**Carrying handle for a bench pump, 400 a year (two per pump)**

- One person lifts the pump by both handles, in thin gloves.
- It stands on a flat sheet roof, 1.5 mm thick, with a 6 mm steel bar under each end.
- Two M4 screws come from below through roof and bars, 126 mm apart from front to back.
- The pump weighs 18 kg. If one hand lifts first, a single handle takes it all: 177 N.
- The roof is 300 mm above the bench, and a shelf hangs at 360 mm.
- Wiped with water and 70% ethanol.

A handle that is held from below needs threads in its feet, and these set the bar. I bend 18 × 7 mm flat bar of stainless 304 twice into a U, then drill and tap both ends M4.

- **Thickness:** 7 mm leaves 1.5 mm of steel on each side of the thread. Strength asks for less: with 177 N in the middle of 126 mm, the stress is 177 × 126 / 4 / 147 mm³ = 38 MPa.
- **Height:** 42 mm, which the hand needs. The legs are straight for 30.5 mm, so the 10 mm deep holes end before the bend. The top stays 18 mm below the shelf when the pump is slid out to be lifted.
- **Room for the hand:** 119 mm between the legs, and 35 mm under the bar. A man's finger is about 20 mm thick at the middle joint, before the glove. A handle 25 mm high would leave only 18 mm: the hand couldn't close round the bar, and the pump would hang from the fingertips.
- **Wiping:** bare stainless stands water and ethanol, and a plain U has no seams to trap them.

The model, in build123d:

```python
"""Handle."""

from build123d import *

HANDLE_SPAN = 126
HANDLE_H = 42  # leaves 35 under the bar for a gloved hand
HANDLE_W = 18
HANDLE_T = 7
HANDLE_R = 8
HANDLE_TAP = 8
CUT = Mode.SUBTRACT


def rounded(*corners):
    """A polygon through (x, y) or (x, y, corner radius)."""
    with BuildSketch(mode=Mode.PRIVATE) as shape:
        with BuildLine():
            Polyline(*[c[:2] for c in corners], close=True)
        make_face()
        for x, y, radius in (c for c in corners if len(c) == 3):
            fillet(shape.vertices().sort_by_distance((x, y))[0], radius)
    return shape.sketch


def symmetric(*half):
    """The same, from its right half."""
    return rounded(*half, *[(-c[0], *c[1:]) for c in reversed(half) if c[0]])


def bore(d, start, end, places=((0, 0),), plane=Plane.XY):
    """Flat-bottomed or through holes along the plane's z, in the piece being built."""
    with Locations(*[plane.location * Pos(x, y, (start + end) / 2) for x, y in places]):
        Cylinder(d / 2, abs(end - start), mode=CUT)


with BuildPart() as handle:
    with BuildSketch(Plane.YZ):
        add(symmetric(((HANDLE_SPAN + HANDLE_T) / 2, 0), ((HANDLE_SPAN + HANDLE_T) / 2, HANDLE_H, HANDLE_R + HANDLE_T / 2)))
        add(symmetric(((HANDLE_SPAN - HANDLE_T) / 2, 0), ((HANDLE_SPAN - HANDLE_T) / 2, HANDLE_H - HANDLE_T, HANDLE_R - HANDLE_T / 2)), mode=CUT)
    extrude(amount=HANDLE_W / 2, both=True)
    for d, depth in ((4, HANDLE_TAP), (3.3, HANDLE_TAP + 2)):
        bore(d, 0, depth, [(0, -HANDLE_SPAN / 2), (0, HANDLE_SPAN / 2)])

result = handle.part
```
